The safety of a pocket knife is a flat steel slide, 2.5 mm thick, that moves 4 mm along the handle. Two identical pins guide it, and a sprung lug on the slide clicks past one of them midway through the throw. At two per knife, we need 2,000 a year.

Take the outer face of the 1 mm brass side plate as z = 0. Each pin is fixed in a 1.25 mm hole, countersunk to 2 mm on the inner face, where the blade passes and nothing may stand proud. Above the plate, the pin runs in a 2.2 mm wide slot in the slide. The cover's inside is at z = 2.7.

The slide is lowered over the pins at assembly, when the lug overlaps its pin by about 0.2 mm. The lug presses with about 3 N at rest and about 10 N as it clicks past the pin. Oiled, 5,000 cycles.

The pin needs a plain post for the slide and a thinner shank for the plate. The post is 2 mm across, 0.2 mm less than the slot. It is 2.4 mm high, so it guides nearly the whole thickness of the slide and stays 0.3 mm clear of the cover. Its shoulder sits on the plate around the hole and keeps it upright.

The 1.2 mm shank is riveted into the countersink and finishes flush on the blade's side. A 0.3 mm chamfer on top is wider than the lug's 0.2 mm overlap, so the lug springs aside by itself as the slide is lowered.

The material must spread under the hammer and yet resist a steel lug. Cold-heading steel C10C does both; brass would wear sooner at the click. Chamfer and shank are plunge turned on drawn wire of the post's own diameter, and the pin is parted off.

The model, in CadQuery:

```python
"""Slide pin. The slide's fork runs on two of them, and its lug snaps past the rear one."""

import cadquery as cq

LINER_T = 1
RIVET_D = 1.2
RIVET_HEAD_D = 2
SLIDE_T = 2.5
POST_D, POST_H, POST_LEAD = 2, SLIDE_T - 0.1, 0.3


pin = (
    cq.Workplane("XZ")
    .moveTo(0, -LINER_T)
    .lineTo(RIVET_HEAD_D / 2, -LINER_T)
    # A 90 degree cone that narrows upward.
    .lineTo(RIVET_D / 2, -LINER_T + (RIVET_HEAD_D - RIVET_D) / 2)
    .lineTo(RIVET_D / 2, 0)
    .lineTo(POST_D / 2, 0)
    .lineTo(POST_D / 2, POST_H - POST_LEAD)
    .lineTo(POST_D / 2 - POST_LEAD, POST_H)
    .lineTo(0, POST_H)
    .close()
    .revolve(360, (0, 0, 0), (0, 1, 0))
)

result = pin
```
